- A removable window over a battery stack's M10 terminal. It keeps a 12 mm test finger, pushed with 10 N, off live metal at up to 57.6 V, and lets a technician check the nut by eye.
- It closes the front of a moulded shroud that stays in place when the window is off.
- Datum: the terminal's axis, on the shroud's front face.
- That face is 60.5 mm wide and 90.5 mm high over its rounded edges. It has an opening 41 mm square round the axis, from which a cable way 31 mm high runs out to one side.
- The shroud has M4 threads at x = 0, y = ±31.
- The terminal's stud ends 3 mm behind the face. On one stack a sleeved cable lug in the way comes to 1.2 mm behind it.
- The cabinet's closed front flap is 24 mm ahead.
- 20,000 a year, for a dry room at 0 to 40 °C.

The nut has to be seen but not touched, so this is a flat sheet of clear polycarbonate, V0 grade, cut on a steel-rule die.

It measures 58 x 88 mm. That covers the opening and the cable way beside it, and stays 1.2 mm inside the shroud's outline, so no edge stands out to catch a sleeve or cable. The corners are rounded to 3 mm.

The thickness follows from the finger. Taken as a strip 40 mm wide over the 41 mm opening, a 1.5 mm sheet with a modulus of 2,300 MPa bends by 10 x 41³ / (48 x 2,300 x 11.25) = 0.6 mm. The stud is 3 mm behind it, and the lug's sleeve 1.2 mm.

Two 4.5 mm holes on the upright centre line, 31 mm above and below the terminal, match the shroud's M4 threads. The sheet is the same both ways up and on both faces, so it cannot be fitted wrongly.

CAD program (FreeCAD, mm):

```python
"""Terminal shield."""

import FreeCAD as App
import Part
from FreeCAD import Vector

CUT_R = 3
FUSE_PITCH = 61
SHROUD_X = 31.5
SHROUD_FUSE_X = -FUSE_PITCH - 26
SHROUD_H = 93
SHIELD_T, SHIELD_INSET, SHIELD_SCREW_Y = 1.5, 2.5, 31
CLEAR = {3: 3.4, 4: 4.5, 5: 5.5, 6: 6.6, 8: 9, 10: 11}


def holes(points, d, depth):
    return [Part.makeCylinder(d / 2, depth, Vector(x, y, 0)) for x, y in points]


def shroud_span(fused):
    return SHROUD_FUSE_X if fused else -SHROUD_X, SHROUD_X


def shield_screws(fused):
    return [(-FUSE_PITCH / 2 * fused, s * SHIELD_SCREW_Y) for s in (-1, 1)]


def shield(left, right, foot, top, screws):
    sheet = Part.makeBox(right - left, top - foot, SHIELD_T, Vector(left, foot, 0))
    corners = [e for e in sheet.Edges if e.BoundBox.ZLength > SHIELD_T / 2]
    sheet = sheet.makeFillet(CUT_R, corners)
    return sheet.cut(holes(screws, CLEAR[4], SHIELD_T))


fused = False

(left, right), y = shroud_span(fused), SHROUD_H / 2 - SHIELD_INSET

result = shield(left + SHIELD_INSET, right - SHIELD_INSET, -y, y, shield_screws(fused))
Part.show(result)
```
